We need the lower deck of a six-rotor drone, 600 a year. It carries the power electronics and half of each arm's root load. Its underside will stand only 3 mm above the landing board.

Measure from the centre, with arms every 60 degrees from +X:

- Arm sockets, 38 mm wide, ending at radius 188. M3 threads at radius 168 ± 13.5, 14.5 either side; one more screw at 168 must be reachable from below.
- Posts: six M3 at radius 83, midway between arms.
- Speed controllers, 46 x 26 mm, on each arm line at radius 101. Two M3 threads, 24 apart along the arm. They shed their heat into this plate.
- Distribution board: M3 screws at radius 58, at 30, 90, 150, 210 and 330 degrees.
- Aerial holders: M2.5 screws at radii 136 and 146, at 90 and 150 degrees.
- Cable ties, through 2.5 mm holes: one tie beside each arm socket at radius 168, on its clockwise side seen from above; and at radius 150, holes 11 mm either side of the 30 and 150 degree lines.

Each arm pulls or pushes in the plate's plane with 378 N. Expect dust and dew.

Heat and ground clearance decide this plate. Aluminium 6061-T6 spreads the controllers' heat, which a plastic or laminate deck would not do as well. All 47 M3 screws are countersunk from below. In 2 mm sheet that leaves a 0.34 mm land under each head, so I go no thinner.

The four M2.5 screws for the aerial holders have plain holes. Their heads hang 1.4 mm below the plate and are the lowest points.

Strength is ample. Beside the 20 mm access opening, about 30 mm of width remains after the small tie hole, so 378 N gives some 6 MPa.

Each arm has a single tie hole, 21.5 mm off the arm's line, and the tie runs through it and round the plate's edge. A second hole further in, at 15.5 mm, would be useless: the socket reaches 19 mm and would cover it, so no tie could pass.

The tips are 40 mm wide, end at radius 190 and cover the sockets. Radii of 42 mm lead from them into the hexagon's sides. The plate is routed and drilled, its outline and openings are broken 0.3 mm on both faces, and it is anodised.

CAD program (build123d, mm):

```python
"""Bottom plate."""

import math
from build123d import *

ARMS = [240, 180, 120, 60, 0, 300]  # rotors 1 to 6, clockwise from the nose
PLATE_T = 2
CLEAR = {2: 2.4, 2.5: 2.9, 3: 3.4, 4: 4.5}
SINK_D = 6.72
SIDE_R, TIP_R, TIP_W, SCALLOP_R, TIP_FILLET = 153.5, 190, 40, 42, 1.5
EDGE_BREAK = 0.3  # on the outline, the access openings and the tie holes, both faces
ROOT_R, ACCESS_D = 168, 20
SOCKET_SCREW_X, SOCKET_SCREW_Y = 13.5, 14.5
TIE_D, TIE_Y = 2.5, -21.5  # beside the socket, which covers the plate out to 19
SIDE_HOLE_R, SIDE_HOLE_PITCH, SIDE_HOLE_ANGLES = 150, 22, (30, 150)
STANDOFF_R = 83
PDB_HOLE_R = 58
PDB_HOLE_ANGLES = (30, 90, 150, 210, 330)
ESC_R = 101
ESC_SCREW_PITCH = 24
DIPOLE_ANGLES = (90, 150)
OUTRIGGER_SCREW_RS = (136, 146)


def turned(angle, x, y=0):
    c, s = math.cos(math.radians(angle)), math.sin(math.radians(angle))
    return (x * c - y * s, x * s + y * c)


def round_arms(points):
    return [turned(a, *p) for a in ARMS for p in points]


SOCKET_HOLES = [(i * SOCKET_SCREW_X, j * SOCKET_SCREW_Y) for i in (-1, 1) for j in (-1, 1)]
STANDOFFS = [turned(a + 30, STANDOFF_R) for a in ARMS]
FRAME_SCREWS = round_arms([(ROOT_R + x, y) for x, y in SOCKET_HOLES]) + STANDOFFS
ACCESS_HOLES = round_arms([(ROOT_R, 0)])
TIE_HOLES = round_arms([(ROOT_R, TIE_Y)]) + [turned(a, SIDE_HOLE_R, s * SIDE_HOLE_PITCH / 2) for a in SIDE_HOLE_ANGLES for s in (-1, 1)]
PDB_HOLES = [turned(a, PDB_HOLE_R) for a in PDB_HOLE_ANGLES]
ESC_HOLES = round_arms([(ESC_R + s * ESC_SCREW_PITCH / 2, 0) for s in (-1, 1)])
OUTRIGGER_HOLES = [turned(a, r) for a in DIPOLE_ANGLES for r in OUTRIGGER_SCREW_RS]
BOTTOM_SCREWS = FRAME_SCREWS + ESC_HOLES


def plate_outline():
    """A hexagon whose corners run out into six flat tips through concave arcs."""
    centre_y = TIP_W / 2 + SCALLOP_R
    centre_x = (SIDE_R + SCALLOP_R - centre_y * math.sin(math.radians(30))) / math.cos(math.radians(30))
    reach = turned(30, SCALLOP_R)
    foot = (centre_x - reach[0], centre_y - reach[1])
    tip = (TIP_R, centre_y - math.sqrt(SCALLOP_R**2 - (TIP_R - centre_x) ** 2))
    with BuildSketch() as outline:
        with BuildLine():
            for a in range(0, 360, 60):
                RadiusArc(turned(a, foot[0], -foot[1]), turned(a, tip[0], -tip[1]), SCALLOP_R)
                Line(turned(a, tip[0], -tip[1]), turned(a, *tip))
                RadiusArc(turned(a, *tip), turned(a, *foot), SCALLOP_R)
                Line(turned(a, *foot), turned(a + 60, foot[0], -foot[1]))
        make_face()
        fillet([v for v in outline.vertices() if math.hypot(v.X, v.Y) > TIP_R], TIP_FILLET)
    return outline.sketch


with BuildPart() as plate:
    extrude(plate_outline(), PLATE_T, dir=(0, 0, 1))
    with BuildSketch():
        with Locations(ACCESS_HOLES):
            Circle(ACCESS_D / 2)
        with Locations(TIE_HOLES):
            Circle(TIE_D / 2)
    extrude(amount=PLATE_T, mode=Mode.SUBTRACT)
    chamfer(plate.faces().filter_by(Plane.XY).edges(), EDGE_BREAK)
    with BuildSketch():
        with Locations(OUTRIGGER_HOLES):
            Circle(CLEAR[2.5] / 2)
    extrude(amount=PLATE_T, mode=Mode.SUBTRACT)
    with Locations([Location(p, (180, 0, 0)) for p in BOTTOM_SCREWS + PDB_HOLES]):
        CounterSinkHole(CLEAR[3] / 2, SINK_D / 2, PLATE_T, 90)

result = plate.part
```
